This plate carries a two-arm picking robot on its cell frame. Datum: midway between the shoulder axes, on the front face; x right, y up.

- Frame, behind: six M10 bolts at x 0 and ±180, y 170 and 270.
- Two drives from behind at (±130, 0): 110 mm spigots 25 long, eight M5 on 135. Each weighs 15 kg, centred 170 mm back.
- Steel post at (130, 120): 24 mm pilot; rear flange with four M6 on 36.
- Two arm stops in front, on lines rising outward at 7.5° from each shoulder: 10 mm dowels, 12 deep, at 80 mm, ±19 across; M8 at 72; 6 mm setting pin at 84.5. A blow puts 12 kN on one dowel.
- Rear equipment: M5 at (±35, 32 and 58) and (-44, -30); M4 at (-158 and -102, 105). The M5 at (-44, -30) holds the plate's protective earth lead, on bare metal.
- Dry hall, wiped daily. 120 a year.

The shoulder spacing and the post's place set the robot's geometry, so both 110 mm bores, the 24 mm pilot and the stop holes should come from one set-up. I mill the plate from 6061, 450 × 400 × 20 mm, and anodise it, all but the earth thread at (-44, -30) and a pad of 12 mm diameter round it on the back. These are masked, because the anodised layer would insulate the earth lug. A casting would need all the same faces cut.

Twenty millimetres lets the spigots pass through and leaves metal behind the blind dowel holes. A blow presses 12,000 / (10 × 10.5) = 114 MPa on a hole's wall between the chamfers, which 6061-T6 bears. The holes are reamed to 10.05 mm, so a small error in dowel pitch doesn't stop assembly.

The lower corners are rounded at R100, nearly concentric with the shoulders, which leaves at least 40 mm round each bore. Between the frame bolts, two rear pockets 14 mm deep leave a 6 mm web and save 1.4 kg. Full-thickness pads remain under the bolts.

The model, in CadQuery:

```python
"""Base plate."""

from math import cos, radians, sin
import cadquery as cq

SHOULDER_X = 130
ARM_RANGE = (-50, 80)  # the arms' swing between their stops, in degrees below the horizontal
UPPER_LEG, UPPER_ANGLE = 120, 90
LEAD_IN = 0.5
CORNER_R = 0.5  # breaks the plate's square upper corners
G18, G14 = 9.73, 13.16  # ISO 228 pipe threads G1/8 and G1/4
PITCH = {3: 0.5, 4: 0.7, 5: 0.8, 6: 1, 8: 1.25, 12: 1.75, 16: 1.5, 20: 1.5, G18: 0.907, G14: 1.337}
TAP_DRILL = {3: 2.5, 4: 3.3, 5: 4.2, 6: 5, 8: 6.8, 12: 10.2, 16: 14.5, 20: 18.5, G18: 8.8, G14: 11.8}
CLEAR = {3: 3.4, 4: 4.5, 5: 5.5, 6: 6.6, 8: 9, 10: 11}
DRILL_PAST = 3  # pitches of drilled hole below a blind thread
REAM_STOCK, REAM_PAST = 0.2, 1
PLATE_W, PLATE_H, PLATE_T, PLATE_R = 450, 400, 20, 100
PLATE_BELOW = 100  # lower edge, below the shoulders
MOUNT_PITCH, MOUNT_EDGE = (180, 100), 30
PLATE_POCKET, PLATE_POCKET_R, PLATE_POCKET_DEPTH = (140, 130), 15, 14  # in the back, between the bolting pads
POST_PILOT_D = 24
POST_PCD = 36
POST_SCREW_THREAD = 14
NOSE_D = 110
FLANGE_PCD = 135
DOWEL_ANGLE = 202.5
STOP_SCREW_X = 72
STOP_DOWEL_X = 80
STOP_DOWEL_PITCH = 38
STOP_DOWEL_DEPTH = 12
STOP_DOWEL_SEAT = 10.05  # in the plate: the play takes up the scatter of the dowels' pitch, and both still bear a blow
STOP_ANGLE = DOWEL_ANGLE - 180 - sum(ARM_RANGE) / 2  # above the horizontal
ZERO_PIN_D, ZERO_PIN_X = 6, 84.5  # a pin from behind, through plate and stop, holds the arm level while its encoder is zeroed
BRACKET_SCREWS, BRACKET_SCREW_Z, BACK_THREAD = (70, 26), 45, 10
BOND_STUDS = ((-44, -34), (44, -34))  # earth studs on a bracket behind the plate, x as seen from behind; the second serves the plate
PLATE_EARTH = (-BOND_STUDS[1][0], -30)  # tapped hole, left bare with a pad of 12 round it
EJECTOR_AT = (-130, 105)
EJECTOR_SCREWS = 56


def polar(r, angle, centre=(0, 0)):
    return centre[0] + r * cos(radians(angle)), centre[1] + r * sin(radians(angle))


def grid_of(pitch, across, along, centre=(0, 0)):
    return [(centre[0] + pitch[0] * (i - (across - 1) / 2), centre[1] + pitch[1] * (j - (along - 1) / 2))
            for i in range(across) for j in range(along)]


def turned(points, angle, centre=(0, 0)):
    return [polar(y, angle + 90, polar(x, angle, centre)) for x, y in points]


def under(piece):
    """A face that looks down; x is as in the piece, y is reversed."""
    return piece.faces("<Z").workplane(origin=(0, 0, 0))


def seen_from_below(points):
    return [(x, -y) for x, y in points]


SHOULDERS = [(-SHOULDER_X, 0), (SHOULDER_X, 0)]
MOUNT_MIDDLE = (0, PLATE_H - PLATE_BELOW - MOUNT_EDGE - MOUNT_PITCH[1] / 2)
MOUNT_HOLES = grid_of(MOUNT_PITCH, 3, 2, MOUNT_MIDDLE)
PLATE_POCKETS = grid_of(MOUNT_PITCH, 2, 1, MOUNT_MIDDLE)
FLANGE_HOLES = [polar(FLANGE_PCD / 2, 45 * k, shoulder) for shoulder in SHOULDERS for k in range(8)]
POST_AT = polar(UPPER_LEG, UPPER_ANGLE, SHOULDERS[1])
POST_HOLES = [polar(POST_PCD / 2, 45 + 90 * k, POST_AT) for k in range(4)]
STOP_ANGLES = [180 - STOP_ANGLE, STOP_ANGLE]
STOP_DOWELS = grid_of((0, STOP_DOWEL_PITCH), 1, 2, (STOP_DOWEL_X, 0))
STOP_DOWEL_HOLES, STOP_SCREW_HOLES, ZERO_HOLES = [
    [p for shoulder, angle in zip(SHOULDERS, STOP_ANGLES) for p in turned(points, angle, shoulder)]
    for points in (STOP_DOWELS, [(STOP_SCREW_X, 0)], [(ZERO_PIN_X, 0)])]
BRACKET_HOLES = grid_of(BRACKET_SCREWS, 2, 2, (0, BRACKET_SCREW_Z))
EJECTOR_HOLES = grid_of((EJECTOR_SCREWS, 0), 2, 1, EJECTOR_AT)


def seat(face, points, d, depth=None):
    return face.pushPoints(points).cskHole(d, d + 2 * LEAD_IN, 90, depth)


def drill_depth(d, thread):
    return round(thread + DRILL_PAST * PITCH[d])


def tapped(face, points, d, thread):
    return (
        face.pushPoints(points).hole(d, thread)
        .pushPoints(points).hole(TAP_DRILL[d], drill_depth(d, thread))
    )


def dowel_hole(face, points, d, depth):
    return seat(face, points, d, depth).pushPoints(points).hole(d - REAM_STOCK, depth + REAM_PAST)


def plate_pockets():
    return (
        cq.Workplane("XY", origin=(0, 0, -PLATE_T))
        .pushPoints(PLATE_POCKETS)
        .rect(*PLATE_POCKET)
        .extrude(PLATE_POCKET_DEPTH)
        .edges("|Z")
        .fillet(PLATE_POCKET_R)
    )


plate = (
    cq.Workplane("XY", origin=(0, -PLATE_BELOW, -PLATE_T))
    .box(PLATE_W, PLATE_H, PLATE_T, centered=(True, False, False))
    .edges("|Z and <Y").fillet(PLATE_R)
    .edges("|Z and >Y").fillet(CORNER_R)
    .cut(plate_pockets())
)

plate = (
    plate.faces(">Z").workplane(origin=(0, 0, 0))
    .pushPoints(MOUNT_HOLES).hole(CLEAR[10])
    .pushPoints(SHOULDERS).hole(NOSE_D)
    .edges("%CIRCLE").filter(lambda e: abs(e.radius() - NOSE_D / 2) < 0.01).chamfer(LEAD_IN)
    .pushPoints(FLANGE_HOLES).hole(5)
    .pushPoints(STOP_SCREW_HOLES).hole(8)
)
plate = dowel_hole(plate, STOP_DOWEL_HOLES, STOP_DOWEL_SEAT, STOP_DOWEL_DEPTH + 1)

plate = under(plate)
plate = seat(plate, seen_from_below(ZERO_HOLES), ZERO_PIN_D)
plate = seat(plate, seen_from_below([POST_AT]), POST_PILOT_D)
plate = tapped(plate, seen_from_below(POST_HOLES), 6, POST_SCREW_THREAD)
plate = tapped(plate, seen_from_below([*BRACKET_HOLES, PLATE_EARTH]), 5, BACK_THREAD)
plate = tapped(plate, seen_from_below(EJECTOR_HOLES), 4, BACK_THREAD)

result = plate
```
